Design the outer cover for the track of a pool robot. It keeps hands and leaves out of the wheels, and a service man must get it off without damage. One piece has to suit both sides, where it sits the other way up.

Depths are from the robot's middle, in mm.
- Wheels: two, 299.7 apart, out to 178. On each axle a disc 30 across ends at 177, with an 8 mm screw head on it.
- Track: runs round both wheels, inner face 59 from their axes, outer edge at 180.
- Support: an ASA wall 2.5 thick with its outer face at 168. It has four windows, 16.6 long and 3.25 high, centred 130 and 214 behind the front axle and 32.5 above and below the axles' line.
- Room: out to 205.

The robot may be laid on its side with its load, 120 N on the cover. Sun and chlorine; 20,000 a year.

Sun, a visible face and springy clips point to moulded ASA. The cover is a long dome of about 2.8 mm wall, with 1.9 mm in the sunk panel along its middle and 3.6 mm at the shoulder. Its radius of 58.5 mm stays 0.5 mm inside the track, and it ends at 190 mm.

Four clips, 16 mm wide, reach through the windows. Each barb overlaps its edge by 0.65 mm and bends over a length of 22 mm: 1.5 x 2.8 x 0.65 / 22² = 0.6% strain, which ASA takes again and again. One row hooks in square. The other has ramps at 45° to the pull, which let go when that edge is prised. At 60° they might not: such a ramp locks once friction passes 1 / tan 60° = 0.58, and dry ASA on ASA reaches about 0.6 or more. At 45° the limit is 1, and with friction of 0.6 the pull is (0.6 + 1) / (1 - 0.6) = 4 times the force that bends the clip. Without a mark both long edges would look alike from outside, and the square row would break if it were prised. So the rim has a notch for a screwdriver, 12 mm wide and 1.5 mm high, midway between the two ramped clips. With the 0.5 mm between the rim and the track's outer edge it leaves 2 mm, room for a blade but not for a finger. Since everything is symmetrical about the axles' line apart from those ramps and the notch, the same piece fits either side.

When the robot lies on its side, the clips must not carry it. Stops beside each clip rest on the supporting wall, and a ring over each axle comes down on the wheel's disc after 0.1 mm, clear of the screw head.

CAD program (CadQuery, mm):

```python
"""Side cover."""

import math
import cadquery as cq

BAND_R = 63
BAND = 4
TRACK_RIBS = 50
WHEEL_TEETH, TRACK_TEETH = 39, 2 * TRACK_RIBS
PITCH_R = BAND_R - BAND / 2  # the band bends about its middle, so its teeth have one pitch there
TRACK_PITCH = 2 * math.pi * PITCH_R / WHEEL_TEETH
WHEELBASE = (TRACK_TEETH - WHEEL_TEETH) * TRACK_PITCH / 2
COVER_IN, COVER_OUT, COVER_R, PANEL_R = 180.5, 190, 58.5, 24.5
AXLE_END = 174.5
STAND_TOP = 168
CLIPS, CLIP_W, CLIP_T, BARB = [(x, y) for x in (130, 214) for y in (-34, 34)], 16, 2, 0.8
NOTCH_X, NOTCH_W, NOTCH_H = 172, 12, 1.5  # for a screwdriver, midway between the ramped clips
WALL = 2.5


def tan(degrees):
    return math.tan(math.radians(degrees))


def block(x0, x1, y0, y1, z0, z1, draft=1):
    """A box that has these sizes at z0 and narrows by its draft toward z1."""
    w, d, lean = x1 - x0, y1 - y0, abs(z1 - z0) * tan(draft)
    return (
        cq.Workplane("XY", origin=((x0 + x1) / 2, (y0 + y1) / 2, z0))
        .rect(w, d)
        .workplane(offset=z1 - z0)
        .rect(w - 2 * lean, d - 2 * lean)
        .loft(ruled=True)
    )


def peg(d, z0, z1, at=(0, 0), draft=0.75):
    """A round boss or hole of diameter d at z0 that narrows by its draft toward z1."""
    h = abs(z1 - z0)
    way = cq.Vector(0, 0, 1 if z1 > z0 else -1)
    return cq.Workplane(obj=cq.Solid.makeCone(d / 2, d / 2 - h * tan(draft), h, cq.Vector(*at, z0), way))


def half(plane, depth):
    """Half of the dome's cross-section, from its middle to the rim."""
    rim, top = COVER_R - depth, COVER_OUT - depth
    shoulder = (rim - 5, COVER_IN + 4.6 - depth * 0.95)
    return (
        cq.Workplane(plane)
        .moveTo(PANEL_R + 2, top)
        .lineTo(0, top)
        .lineTo(0, COVER_IN - depth)
        .lineTo(rim, COVER_IN - depth)
        .threePointArc((rim - 1.6, COVER_IN + 3 - depth * 0.85), shoulder)
        .threePointArc(((rim + PANEL_R - 3) / 2, top - 1.1), (PANEL_R + 2, top))
        .close()
    )


def cover_body(depth=0.0):
    """The side cover's dome, or a surface so deep under it."""
    end = half("XZ", depth).revolve(180, (0, 0, 0), (0, 1, 0))
    side = half("YZ", depth).extrude(WHEELBASE)
    return (
        side.union(side.mirror("XZ"))
        .union(end.rotate((0, 0, 0), (0, 0, 1), 90))
        .union(end.rotate((0, 0, 0), (0, 0, 1), -90).translate((WHEELBASE, 0, 0)))
    )


# the long oval panel
panel = (
    cq.Workplane("XY", origin=(WHEELBASE / 2, 0, COVER_OUT - 0.9))
    .slot2D(WHEELBASE + 2 * (PANEL_R - 0.4), 2 * (PANEL_R - 0.4))
    .workplane(offset=1.8)
    .slot2D(WHEELBASE + 2 * (PANEL_R + 0.4), 2 * (PANEL_R + 0.4))
    .loft(ruled=True)
)
cover = cover_body().cut(cover_body(WALL + 0.3)).cut(panel)

top, catch = COVER_OUT - 2, STAND_TOP - WALL - 0.15
for x, y in CLIPS:  # clips and their stops: one row hooks in square, the other has ramps at 45 degrees to the pull, which let go when it is prised
    out = math.copysign(1, y)
    hook = [
        (-CLIP_T, top), (-CLIP_T + 0.4, catch - 4), (-0.4, catch - 4), (BARB, catch - 1.2),
        (BARB, catch - 0.65 * (y < 0)), (0, catch + 0.15 * (y < 0)), (0, STAND_TOP),
        (BARB + 0.05, COVER_IN - 1), (BARB + 0.2, top),
    ]
    clip = (
        cq.Workplane("YZ", origin=(x - CLIP_W, 0, 0))
        .polyline([(y + out * a, z) for a, z in hook])
        .close()
        .extrude(2 * CLIP_W)
        .intersect(block(x - CLIP_W / 2, x + CLIP_W / 2, y - 5, y + 5, top, catch - 4, draft=0.6))
    )
    cover = cover.union(clip)
    for a in (-CLIP_W / 2 - 4, CLIP_W / 2 + 4):
        cover = cover.union(block(x + a - 1, x + a + 1, y - 6, y + 6, top, STAND_TOP, draft=0.6))

for x in (0, WHEELBASE):  # rings that rest on the wheel discs
    ring = peg(22, top + 0.5, AXLE_END + WALL + 0.1, (x, 0), 0.6).cut(peg(19.6, AXLE_END, top + 1, (x, 0), 0.6))
    cover = cover.union(ring)

# the notch goes through the rim, and shows which edge to prise
cover = cover.cut(
    block(NOTCH_X - NOTCH_W / 2, NOTCH_X + NOTCH_W / 2, -COVER_R - 1, 7 - COVER_R, COVER_IN - 1, COVER_IN + NOTCH_H)
)

result = cover
```
